The arms of a six-rotor drone are clamped between two plates. This is the lower one; 500 a year are needed.

Datum: centre of the hub, x to the right.
- Six 10 mm square tubes lie on it at 30, 90, 150, 210, 270 and 330 degrees, from radius 36 outward. Each takes an M3 bolt at radius 41.5, and two more at 87 along the tube and 6.6 to either side.
- Two spacer blocks at 0 and 180 degrees take the same outer pair.
- The landing gear hangs on four M3 bolts at (±73, ±29).
- Leads up to 4 mm thick pass through at 60, 120, 240 and 300 degrees, between radius 49 and 76.
- A cover of 97 mm inside radius surrounds it.
- A motor lifts each tube with up to 22 N at radius 380.
- Radio aerials are close by. Low mass matters. Dry outdoor use.

The plate has to hold six tubes flat, let leads through and weigh little. I use 2 mm glass-epoxy, drilled and routed: it is lighter than aluminium and does not screen the aerials.

The outline is a disc of 94 mm radius, 3 mm inside the cover. That leaves about 5 mm of laminate outside the outer bolt holes.

Six windows between radius 48 and 78 leave a 32 mm wide spoke under each tube, so a tube has 11 mm of plate on both sides. Four windows pass the leads. The other two only save mass and keep the plate the same all round. Their corners have 5 mm radii, which an ordinary router bit cuts and which spread the stress where spoke meets rim.

All 26 holes are 3.2 mm clearance holes, because every bolt goes right through. The rim stays 16 mm wide to join the outer bolts.

The model, in build123d:

```python
"""Lower hub plate."""

import math
from build123d import *

SHEET = 2  # black glass-epoxy
M3_CLEAR = 3.2
ARM_ANGLES = [-90 + 60 * k for k in range(6)]  # the arm toward -y first
ROOT_BOLT_R = 41.5
HUB_R = 94
RIM_BOLT_R, RIM_BOLT_SIDE = 87, 6.6  # two bolts flank each arm
HUB_WINDOW = (48, 78, 16)  # inner radius, outer radius, half width of a spoke
LUG_ANGLES = (0, 180)
FRAME_Y = 35  # inner face of each landing gear frame
BLOCK_W = 12
DAMPER_X, DAMPER_Y = 73, FRAME_Y - BLOCK_W / 2  # the landing gear's bolts, each beside an arm
SIDES = (-1, 1)


def polar(r, angle, side=0.0):
    """The point at radius r along that angle, moved sideways to the left."""
    c, s = math.cos(math.radians(angle)), math.sin(math.radians(angle))
    return r * c - side * s, r * s + side * c


def outline(corners):
    """A sketch from corners (x, y, radius[, radius of the arc to the next corner]), anticlockwise."""
    with BuildSketch() as sketch:
        with BuildLine():
            for a, b in zip(corners, corners[1:] + corners[:1]):
                RadiusArc(a[:2], b[:2], -a[3]) if len(a) > 3 else Line(a[:2], b[:2])
        make_face()
        for x, y, radius, *_ in corners:
            if radius:
                fillet(sketch.vertices().sort_by_distance((x, y, 0))[0], radius)
    return sketch.sketch


RIM_BOLTS = [polar(RIM_BOLT_R, a, s * RIM_BOLT_SIDE) for a in (*ARM_ANGLES, *LUG_ANGLES) for s in SIDES]
ROOT_BOLTS = [polar(ROOT_BOLT_R, a) for a in ARM_ANGLES]
DAMPERS = [(sx * DAMPER_X, sy * DAMPER_Y) for sy in SIDES for sx in SIDES]


def hub_sketch():
    """A ring on six spokes, one under each arm."""
    inner, outer, spoke = HUB_WINDOW
    near, far = math.sqrt(inner**2 - spoke**2), math.sqrt(outer**2 - spoke**2)
    window = outline([(*polar(near, -30, spoke), 5), (*polar(far, -30, spoke), 5, outer), (*polar(far, 30, -spoke), 5), (*polar(near, 30, -spoke), 5, -inner)])
    with BuildSketch() as sketch:
        Circle(HUB_R)
        with PolarLocations(0, 6):
            add(window, mode=Mode.SUBTRACT)
        with Locations(*RIM_BOLTS, *ROOT_BOLTS, *DAMPERS):
            Circle(M3_CLEAR / 2, mode=Mode.SUBTRACT)
    return sketch.sketch


with BuildPart() as plate:
    extrude(hub_sketch(), amount=SHEET)

result = plate.part
```
